A pneumatic cylinder's cover needs a static seal against its housing, at up to 8 bar and 5 to 60 °C, with greased air. Datum: piston axis.

- Bore mouth in the housing: oval 117 x 77, 40 between centres.
- Groove in the cover: 1.5 deep. Outer wall an oval 122 x 82, inner wall 114 x 74. At 8 bar the cover bows up to 0.16 away from the housing.
- Two 5 mm air passages, at (-38, -41) and (38, -41). The groove widens round them to radii of 5 and 7, blended into the oval by 3 mm radii.
- The left passage must feed the bore, through a 5 mm wide groove in the cover. The right one must be sealed from the bore and from outside, and stay open when the rubber is squeezed.
- It is replaced in the field, so it must fit only one way round.

Quantity: 1,000 a year, plus spares.

One flat piece can seal the bore and both passages, so I cut it from 2 mm nitrile sheet with a steel-rule die. Nitrile suits the grease and the temperature. In a 1.5 mm groove the sheet is squeezed by 25 percent. At 8 bar the bowed cover leaves it up to 1.66 mm, so the sheet must be bought within 0.15 mm: at its thinnest, 1.85 mm, it is then still squeezed by 10 percent.

The band is 2.5 mm wide and lies against the groove's outer wall, where the pressure pushes it anyway. The 1.5 mm left on the inside gives the squeezed rubber somewhere to go.

The left ear fills its 5 mm radius and is cut through to the bore by a 5 mm slot, with 1 mm radii where the slot meets the window. The right ear is closed. Its radius is 6 mm in a pocket of 7, and its hole is 6 mm over a 5 mm passage, so it can spread both ways without choking the air. The unlike ears also make it fit one way only.

The part in FreeCAD (millimetres):

```python
"""Gasket, unsqueezed. The origin lies on the piston's axis, 82 below the face that seals on the housing."""

import math
import FreeCAD as App
import Part
from FreeCAD import Vector

HEIGHT = 91
BORE_L = 115
BORE_W = 75
BORE_LEAD = 1
OVAL_SPAN = BORE_L - BORE_W
MOUTH_W = BORE_W + 2 * BORE_LEAD
COVER_RECESS = 9
GASKET_T, GASKET_W = 2, 2.5  # pressed sheet, within 0.15; squeezed 25 %, and 10 % at the worst tolerances and 8 bar
EAR_A_R, EAR_B_R = 5, 7  # unlike, so that the gasket goes in one way only
EAR_B_ROOM, EAR_B_HOLE_D = 1, 6  # the closed ear spreads in its pocket, and leaves passage B open
EAR_BLEND, AIR_SLOT_BLEND = 3, 1
COVER_Z = HEIGHT - COVER_RECESS
GASKET_OUTER_W = MOUTH_W + 2 * GASKET_W
PASSAGE_X = 38
PASSAGE_Y = -41
AIR_GROOVE_W = 5
AIR_GROOVE_L = 14
UP = Vector(0, 0, 1)
PASSAGE_A, PASSAGE_B = (-PASSAGE_X, PASSAGE_Y), (PASSAGE_X, PASSAGE_Y)
GASKET_EARS = [(PASSAGE_A, EAR_A_R), (PASSAGE_B, EAR_B_R - EAR_B_ROOM)]
PASSAGE_ANGLE = math.degrees(math.atan2(PASSAGE_Y, PASSAGE_X - OVAL_SPAN / 2))
PASSAGE_R = math.hypot(PASSAGE_Y, PASSAGE_X - OVAL_SPAN / 2)


def toward_passage(radius, side=1):
    """The point at this radius from the centre of the bore's round end, on the line to that side's air passage."""
    angle = math.radians(PASSAGE_ANGLE)
    return side * (OVAL_SPAN / 2 + radius * math.cos(angle)), radius * math.sin(angle)


def slot(start, end, width):
    """A round-ended slot between two end centres, as thick as the gasket."""
    start, end = Vector(*start, COVER_Z), Vector(*end, COVER_Z)
    along = (end - start).normalize() * (width / 2)
    across = Vector(-along.y, along.x, 0)
    outline = [
        Part.LineSegment(start - across, end - across),
        Part.Arc(end - across, end + along, end + across),
        Part.LineSegment(end + across, start + across),
        Part.Arc(start + across, start - along, start - across),
    ]
    return Part.Face(Part.Wire([c.toShape() for c in outline])).extrude(UP * GASKET_T)


def oval(width):
    return slot((-OVAL_SPAN / 2, 0), (OVAL_SPAN / 2, 0), width)


def upright_edges(shape, at, reach):
    """The edges through the gasket's thickness that lie within reach of a point."""
    return [
        e for e in shape.Edges
        if e.BoundBox.ZLength > GASKET_T / 2
        and math.dist((e.CenterOfMass.x, e.CenterOfMass.y), at) < reach
    ]


def gasket_outline(ears):
    """A filled oval with an ear at each air passage."""
    cylinders = []
    for at, radius in ears:
        centre = Vector(*at, COVER_Z)
        ear = Part.makeCylinder(radius, GASKET_T, centre)
        ear.rotate(centre, UP, 90)  # the seam lies inside the oval
        cylinders.append(ear)
    body = oval(GASKET_OUTER_W).multiFuse(cylinders).removeSplitter()
    corners = [e for at, radius in ears for e in upright_edges(body, at, radius + 1)]
    return body.makeFillet(EAR_BLEND, corners)


def air_groove():
    """The way from passage A into the bore, through cover and gasket."""
    return slot(toward_passage(PASSAGE_R - AIR_GROOVE_L, -1), PASSAGE_A, AIR_GROOVE_W)


def gasket_window():
    window = oval(MOUTH_W).fuse(air_groove()).removeSplitter()
    mouth = toward_passage(MOUTH_W / 2, -1)
    return window.makeFillet(AIR_SLOT_BLEND, upright_edges(window, mouth, AIR_GROOVE_W / 2 + 1))


part = gasket_outline(GASKET_EARS)
part = part.cut(gasket_window())
part = part.cut(Part.makeCylinder(EAR_B_HOLE_D / 2, GASKET_T, Vector(*PASSAGE_B, COVER_Z)))

result = part
Part.show(result)
```
